When a feeder trolley docks, its aluminium table must find the machine's pins. This insert, under the table's left side, fixes the position; its partner 470 mm to the right only keeps the table square. An upright 16 mm stop pin comes to rest with its centre 3.7 mm behind the table's front edge. A lift arm then passes underneath and raises a 12 mm pin, 146.3 mm behind the stop pin and on the same line. The insert carries about 700 N there and takes the docking bump of a 210 kg trolley. Room is 36 mm to each side of the pin line and 15 mm below the table, and nothing may stand proud of the underside, where the arm runs. We need 150 a year.

Aluminium would soon dent under the stop pin, so this is a separate piece in 42CrMo4, milled and nitrided, with the vee's flanks ground.

A 90 degree vee, 30 mm wide and 15 mm deep to its sharp apex, draws the table sideways onto the pin. The pin touches each flank 8 mm from the apex. The 6 mm root radius ends 6 mm from it, so the pin rests on the flats and never on the root.

The lift pin's bore is 12.03 mm, close enough to locate. A 3 mm chamfer underneath opens it to 18 mm for a pin that arrives off-centre.

At 56 x 170 x 12 mm it stays inside its room. Two M6 screws hold it up, with heads in 6.5 mm deep pockets so that the arm passes under them. Two 8 mm dowels, 100 mm apart, take the docking bump in place of the screws.

The part in CadQuery (millimetres):

```python
"""Docking insert."""

import cadquery as cq

CLEAR = {3: 3.4, 4: 4.5, 5: 5.5, 6: 6.6, 8: 9}
SLIP = 0.03
CHEEK_POCKET_D = 11
CHEEK_POCKET = 6.5
INSERT_W = 56
INSERT_L = 170
INSERT_T = 12
INSERT_DOWEL = 8
INSERT_SCREWS, INSERT_DOWELS = [(0, -45), (0, -115)], [(0, -30), (0, -130)]
VEE = 15
VEE_R = 6
LIFT_PIN = 12
LIFT_PIN_Y = -150
LIFT_PIN_LEAD = 3

front = [(INSERT_W / 2, 0), (VEE, 0), (0, -VEE), (-VEE, 0), (-INSERT_W / 2, 0)]

p = (
    cq.Workplane("XY")
    .polyline([(-INSERT_W / 2, -INSERT_L), (INSERT_W / 2, -INSERT_L), *front])
    .close()
    .extrude(INSERT_T)
)
p = p.edges("|Z").filter(lambda e: abs(e.Center().x) > 1).fillet(2)
p = p.edges(cq.selectors.NearestToPointSelector((0, -VEE, INSERT_T / 2))).fillet(VEE_R)

p = p.pushPoints([(0, LIFT_PIN_Y)]).circle((LIFT_PIN + SLIP) / 2).cutThruAll()
p = p.edges(cq.selectors.NearestToPointSelector((0, LIFT_PIN_Y, 0))).chamfer(LIFT_PIN_LEAD)

p = p.pushPoints(INSERT_SCREWS).circle(CLEAR[6] / 2).cutThruAll()
# the lift arm passes under the screws' heads
p = p.pushPoints(INSERT_SCREWS).circle(CHEEK_POCKET_D / 2).cutBlind(CHEEK_POCKET)
p = p.pushPoints(INSERT_DOWELS).circle((INSERT_DOWEL + SLIP) / 2).cutThruAll()

result = p
```
